Carrier for the gearmotor that drives a robot's lift by a closed toothed belt. Datum: the motor shaft's working position on a flat steel deck; the belt pulls rearward.

- Deck: a window 96 wide, from 49 mm ahead of the datum to 147 behind it, through which the gearmotor hangs. Four M8 threads at ±63 across and ±25 lengthwise.
- Gearmotor: 4.3 kg, 80 mm round, pilot 60 x 3, four M6 threads on a 70 mm circle, shaft collar 25.
- Pulley: 70.5 mm over its flanges, underside 16 above the deck.
- A fixed lug stands 58 ahead of the datum. Its M5 screw, 5 above the deck, pulls the part forward.
- The shaft must move 8 mm rearward to lay on the belt, and 2 forward to tension it.
- Belt pull: up to 1 kN.
- 200 a year.

Everything has to fit in the 16 mm between deck and pulley. A 10 mm plate leaves 6. The M6 screws stand under the pulley's rim and a cap head is 6 high, so I countersink them.

The plate is 150 x 96, which rests 27 mm on the deck at each side of the window. Four slots, 9 mm wide, let it go 9 mm rearward and 3 forward. Four M8 screws then clamp it against the belt's pull.

A tongue 30 wide and 6 long reaches toward the lug and holds the M5 thread, in the middle of the thickness. With the belt fully taken up it still stands 1 mm off the lug.

I laser-cut the outline and slots from S355. The gearmotor's seat, 60 mm across and 3.5 deep, is milled from below, because it sets the shaft's place. A 32 mm hole clears the collar. Zinc plating keeps the sliding face from rusting to the deck.

The part in build123d (millimetres):

```python
"""Motor plate."""

import math
from build123d import *

LUG = (30, 14)
HOUSING_PCD = 86
REDUCER_PILOT = 60
REDUCER_PCD = 70
PILOT_DEPTH, SHAFT_WAY = 3.5, 32
MOTOR_PLATE = (150, 96, 10)
MOTOR_PLATE_GRID = (126, 50)
BELT_SLACK, BELT_TAKE_UP, TONGUE_L = 9, 3, 6  # the motor plate's travel, in and out; the tension screw stays in its tongue
GUIDE_PCD = 66
THREAD_L = {"skirt post": 15, "ball nut": 14, "carrier": 18, "guide post": 20, "tension": 18, "guard": 10, "shield": 10}  # blind threads
PITCH = {3: 0.5, 4: 0.7, 5: 0.8, 6: 1, 8: 1.25, 10: 1.5}
CLEAR = {3: 3.4, 4: 4.5, 5: 5.5, 6: 6.6, 8: 9, 10: 11}
HEADS = {"ISO4762": {3: (5.5, 3, 2.5), 4: (7, 4, 3), 5: (8.5, 5, 4), 6: (10, 6, 5), 8: (13, 8, 6), 10: (16, 10, 8)},
         "ISO7380": {3: (5.7, 1.65, 2), 4: (7.6, 2.2, 2.5), 5: (9.5, 2.75, 3), 6: (10.5, 3.3, 4), 8: (14, 4.4, 5)},
         "ISO10642": {6: (13.44, 3.72, 4), 8: (17.92, 4.96, 5), 10: (22.4, 6.2, 6)}}  # across, high, key
FORE = (0, -1, 0)
SIDES = (-1, 1)
STANDING = (Align.CENTER, Align.CENTER, Align.MIN)


def polar(r, angle):
    return (r * math.cos(math.radians(angle)), r * math.sin(math.radians(angle)))


def circle_of(d, count, start=0, at=(0, 0)):
    return [(at[0] + x, at[1] + y) for x, y in (polar(d / 2, start + 360 * k / count) for k in range(count))]


def grid(across, along, at=(0, 0)):
    return [(at[0] + i * across / 2, at[1] + j * along / 2) for j in SIDES for i in SIDES]


HOUSING_BOLTS, GUIDE_BOLTS, REDUCER_BOLTS = (circle_of(d, 4, 45) for d in (HOUSING_PCD, GUIDE_PCD, REDUCER_PCD))


def facing(origin, way, across=None):
    """A place whose z points along way."""
    return Location(Plane(origin=origin, x_dir=across, z_dir=way))


def holes(points, d, z0, z1):
    with Locations(*[(x, y, z0) for x, y in points]):
        Cylinder(d / 2, z1 - z0, align=STANDING, mode=Mode.SUBTRACT)


def bore(d, z0, z1):
    holes([(0, 0)], d, z0, z1)


def pierce(places, d, depth):
    """Holes along -z of each place."""
    with Locations(*[p * Pos(0, 0, -depth) for p in places]):
        Cylinder(d / 2, depth + 1, align=STANDING, mode=Mode.SUBTRACT)


def tapped(places, size, depth):
    """Blind threads, drilled four pitches deeper."""
    pierce(places, size, depth)
    pierce(places, size - PITCH[size], depth + 4 * PITCH[size])


def countersunk(places, size, depth):
    across = HEADS["ISO10642"][size][0]
    pierce(places, CLEAR[size], depth)
    with Locations(*[p * Pos(0, 0, (size - across) / 2) for p in places]):
        Cone(size / 2, across / 2, (across - size) / 2, align=STANDING, mode=Mode.SUBTRACT)


def on_top(points, z):
    return [Pos(x, y, z) for x, y in points]


TENSION_THREAD = facing((0, -MOTOR_PLATE[1] / 2 - TONGUE_L, MOTOR_PLATE[2] / 2), FORE)

across, along, thickness = MOTOR_PLATE
with BuildPart() as p:
    with BuildSketch():
        RectangleRounded(across, along, 8)
        with Locations((0, -along / 2)):
            RectangleRounded(LUG[0], 2 * TONGUE_L, 3)
        with Locations(*grid(*MOTOR_PLATE_GRID, (0, (BELT_TAKE_UP - BELT_SLACK) / 2))):
            SlotCenterToCenter(BELT_SLACK + BELT_TAKE_UP, CLEAR[8], rotation=90, mode=Mode.SUBTRACT)
    extrude(amount=thickness)
    bore(REDUCER_PILOT, 0, PILOT_DEPTH)
    bore(SHAFT_WAY, 0, thickness)
    countersunk(on_top(REDUCER_BOLTS, thickness), 6, thickness)
    tapped([TENSION_THREAD], 5, THREAD_L["tension"])

result = p.part
```
